- Links a printer's carriage to its drive belt, hanging under a linear guide block.
- Datum: middle of the block's lower face, x along the travel, z up.
- Block: M3 threads 3.5 deep at x = ±10, y = ±10.
- Belt: GT2, 2 mm pitch, 6 wide, middle at z = -5.5. The toothed faces of its runs look at each other from y = -1.1 and y = 11.1. Both belt ends must be held in the front run, adjustable; the rear run passes freely.
- Below: a head plate's foot at z = -12 with 3.4 mm holes at x = ±16.5, y = -13.5 and 18. The plate's upright rises in front of the beam, with its rear face at y = -34. A flag lies on top over the rear pair.
- The beam's lips hang at y = ±27, down to z = -5.5.
- Load: 50 N along the belt at stall, 0.5 N m from the overhanging head.
- 300 a year.

Two belt runs, a clamp and eight screw positions have to fit in 12 mm of height. I mill this from 6061: a block 42 x 40 x 12 mm with two channels from below, leaving a 2 mm web against the guide.

The front channel is 4.4 mm wide. Its rear wall has 22 tooth gaps at 2 mm pitch, from one end of the block to the other. The bar behind the belt is 24 mm long and presses six teeth of each belt end into them, so a 50 N stall loads each tooth with about 8 N. The gaps are drilled before the channel and the block's ends are milled, while the drill still has metal all round; the outermost two lie on the edge.

Twelve gaps would take the clamped teeth, but would leave the wall plain beyond x = ±11.6, and the belt runs on along it to the block's ends at x = ±21. Its teeth are 0.75 mm high, so there they would ride on the wall and lift the outermost clamped tooth from its gap.

The remaining width takes a 3 mm pressure bar behind the belt. Two set screws press on it at z = -7.5, low enough for a straight key to pass under the beam's lip. They are tightened before the head plate goes on, because its upright bars the key's way; to adjust the belt's ends later, the plate has to come off.

The rear run passes only 0.5 mm below the web, right under two of the guide screws, so their heads are countersunk. Four M3 threads run through the full height and serve the plate below and the flag above.

CAD program (CadQuery, mm):

```python
"""Saddle. Hangs under the MGN12H block. The belt's ends are gripped in the front channel, and its other run passes through the rear one."""

import cadquery as cq

SHEET = 1.5
CLEAR = {3: 3.4, 4: 4.5, 5: 5.5}  # clearance holes
SUNK_HEAD = 5.6
MOUTH = 3.8
DECK = 78
BELT_PITCH = 2
TREAD = 12.22
BELT_DROP = 17
GROOVE = (1.2, 0.75)
BRIDGE_Y, BRIDGE_HEIGHT = 305, 132
BEAM_TOP = DECK + BRIDGE_HEIGHT
UNDER_BEAM = BEAM_TOP - SHEET
X_MOTOR = (231, 310)
X_BELT_Z = UNDER_BEAM - SHEET - BELT_DROP
MGN12 = dict(rail=(12, 8), block=(27, 45.4), height=13, lift=3, pitch=25, hole=3.5, seat=(6, 4.5), holes=(20, 20), thread=3.5)  # MGN12H
SADDLE_TOP = UNDER_BEAM - MGN12["height"]
SADDLE_HALF, SADDLE_YS, SADDLE_HEIGHT, SADDLE_WEB = 21, (-18, 22), 12, 2
CHANNEL_DEPTH = SADDLE_HEIGHT - SADDLE_WEB
SADDLE_SCREW_XS, SADDLE_SCREW_YS = (-16.5, 16.5), (-13.5, 18)
SADDLE_RIB = X_MOTOR[1] - BRIDGE_Y - TREAD / 2  # toothed face against the front run
SADDLE_CHANNELS = [(SADDLE_RIB - 4.4, SADDLE_RIB), (SADDLE_RIB + TREAD - 2, SADDLE_RIB + TREAD + 2.4)]
BAR_SCREW_XS = (-4, 4)
BAR_SCREW_Z = X_BELT_Z - 2 - SADDLE_TOP


def from_below(z):
    """A workplane at height z that faces down, so that its holes go up."""
    return cq.Workplane(cq.Plane(origin=(0, 0, z), xDir=(-1, 0, 0), normal=(0, 0, -1)))


def both(half):
    return -half, half


def spread(count, pitch):
    return [(k - (count - 1) / 2) * pitch for k in range(count)]


def grid(pitches):
    return [(u, v) for u in both(pitches[0] / 2) for v in both(pitches[1] / 2)]


SADDLE_SCREWS = [(x, y) for y in SADDLE_SCREW_YS for x in SADDLE_SCREW_XS]
SADDLE_GROOVES = [(x, SADDLE_RIB + GROOVE[1] - GROOVE[0] / 2) for x in spread(22, BELT_PITCH)]  # out to the block's ends, so that no tooth rides on plain wall
SADDLE_COUNTERBORE = 6.2

bottom = -SADDLE_HEIGHT
saddle = (
    cq.Workplane("XY", origin=(0, SADDLE_YS[0], bottom))
    .box(2 * SADDLE_HALF, SADDLE_YS[1] - SADDLE_YS[0], SADDLE_HEIGHT, centered=(True, False, False))
    .edges("|Z")
    .fillet(2)
    .copyWorkplane(from_below(bottom))
    .pushPoints(SADDLE_GROOVES)
    .hole(GROOVE[0], CHANNEL_DEPTH)
)
for front, rear in SADDLE_CHANNELS:
    saddle = saddle.cut(
        cq.Workplane("XY", origin=(0, front, bottom))
        .box(2 * SADDLE_HALF, rear - front, CHANNEL_DEPTH, centered=(True, False, False))
    )
saddle = (
    saddle.copyWorkplane(from_below(bottom))
    .pushPoints(grid(MGN12["holes"]))
    .hole(SADDLE_COUNTERBORE, CHANNEL_DEPTH)
    .copyWorkplane(from_below(-SADDLE_WEB))
    .pushPoints(grid(MGN12["holes"]))
    .cskHole(CLEAR[3], SUNK_HEAD, 90)
    .copyWorkplane(from_below(bottom))
    .pushPoints(SADDLE_SCREWS)
    .cskHole(3, MOUTH, 90)
    .copyWorkplane(cq.Workplane("XZ", origin=(0, SADDLE_YS[0], 0)))
    .pushPoints([(x, BAR_SCREW_Z) for x in BAR_SCREW_XS])
    .cskHole(3, MOUTH, 90, SADDLE_CHANNELS[0][0] - SADDLE_YS[0])
)

result = saddle
```
